Hired quadcopters land on their noses. I need a replaceable piece that takes the scrape and the first knock under the nose, 3,000 a year.

Datum: the bottom plate's underside, midway between two M3 screws at x ±13.2 mm; y points aft, z up. The screws go up through your part and the plate into two metal cheeks. They have button heads, 5.7 mm across and 1.65 mm high.

The plate's front edge is at y -2.5 in front of the screws. Beyond it the cheeks, from x 10 to 16 on each side, run forward at z +0.3 to y -10.5. From there their front edges rise and lean forward 28 degrees from upright.

A nose-first drop puts about 410 N on each cheek. The ground is 8.5 mm below the plate. Grass, grit, dry weather.

It has to give under a blow and come back, and survive grit, so it is TPU. At 3,000 a year it is injection moulded.

A pad 2.5 mm thick lies under the plate and leaves 6 mm to the ground. It bridges both screws, so it is one piece to change. In front, two toes turn up along the cheeks' leaning edges to 6.2 mm above the plate's underside. They are a little wider than the cheeks, from x 8.5 to 16.3, and meet the ground before the metal does up to about 75 degrees nose-down. In a steeper fall the cheeks hit first.

Around each screw the pad is cut back to a 1.5 mm floor, open at the outer corner so that no pocket collects grit. The recess is only 1 mm deep, so the button heads stand 0.65 mm proud and will scrape in a slide. A recess that hid the heads would leave under 1 mm of TPU to clamp, and I prefer to keep the grip.

CAD program (build123d, mm):

```python
"""Bumper. Its top lies under the bottom plate; two toes turn up in front of the cheeks.

z = 0 is the plate's underside, as in the brief, but y = 0 lies 86.5 mm aft of the screws: add 86.5 to a y here to get the brief's y."""

import math
from build123d import *

M3_CLEAR = 3.2
POST_X = 13.2
NOSE_SCREW_Y = -86.5
BUMPER_T, BUMPER_FLOOR = 2.5, 1.5
BUMPER_EDGE = [(0, -90), (6, -93.5), (8.5, -97), (8.5, -103, 0), (16.3, -103, 0), (16.3, -84.7), (13.5, -81.7), (8.5, -81.7), (4, -84), (0, -82.2)]
SIDES = (1, -1)


def outline(corners, radius=0.0):
    """A face from corners (x, y) or (x, y, radius); a radius shrinks where its edges are too short for it."""
    points = [Vector(*c[:2]) for c in corners]
    count = len(points)
    ways = [(points[(i + 1) % count] - points[i]).normalized() for i in range(count)]
    turns = [math.acos(max(-1, min(1, ways[i - 1].dot(ways[i])))) for i in range(count)]
    wish = [(c[2] if len(c) > 2 else radius) * math.tan(t / 2) if t > 1e-3 else 0 for c, t in zip(corners, turns)]
    room = [min(1, (points[(i + 1) % count] - points[i]).length / max(wish[i] + wish[(i + 1) % count], 1e-9)) for i in range(count)]
    reach = [wish[i] * min(room[i - 1], room[i]) for i in range(count)]
    edges = []
    for i in range(count):
        start, end = points[i] - ways[i - 1] * reach[i], points[i] + ways[i] * reach[i]
        if reach[i]:
            edges.append(Edge.make_tangent_arc(start, ways[i - 1], end))
        onward = points[(i + 1) % count] - ways[i] * reach[(i + 1) % count]
        if (onward - end).length > 1e-6:
            edges.append(Edge.make_line(end, onward))
    face = Face(Wire(edges))
    return face if face.normal_at().Z > 0 else -face


def flipped(corners):
    return [(-c[0], *c[1:]) for c in corners]


def whole(half):
    """Both halves of an outline that is symmetric about x = 0."""
    return half + flipped([c for c in half[::-1] if c[0]])


def pair(x, *ys):
    return [(side * x, y) for y in ys for side in SIDES]


toe = [(-80, 0), (-97.1, 0), (-100.4, 6.2, 0.3), (-101.4, 6, 0.3), (-102.3, 3.4, 1), (-98, -BUMPER_T, 3), (-80, -BUMPER_T)]
with BuildPart() as part:
    extrude(Plane.YZ * outline(toe), 20, both=True)
    extrude(outline(whole(BUMPER_EDGE), 1), 10, both=True, mode=Mode.INTERSECT)
    with Locations(pair(POST_X, NOSE_SCREW_Y)):
        Hole(M3_CLEAR / 2)
    with BuildSketch(Plane.XY.offset(-BUMPER_FLOOR)), Locations(pair(POST_X + 1.8, NOSE_SCREW_Y + 1.8)):    # recesses for the heads, open at the corners
        RectangleRounded(10, 10, 3.2)
    extrude(amount=-BUMPER_T, mode=Mode.SUBTRACT)

result = part.part
```
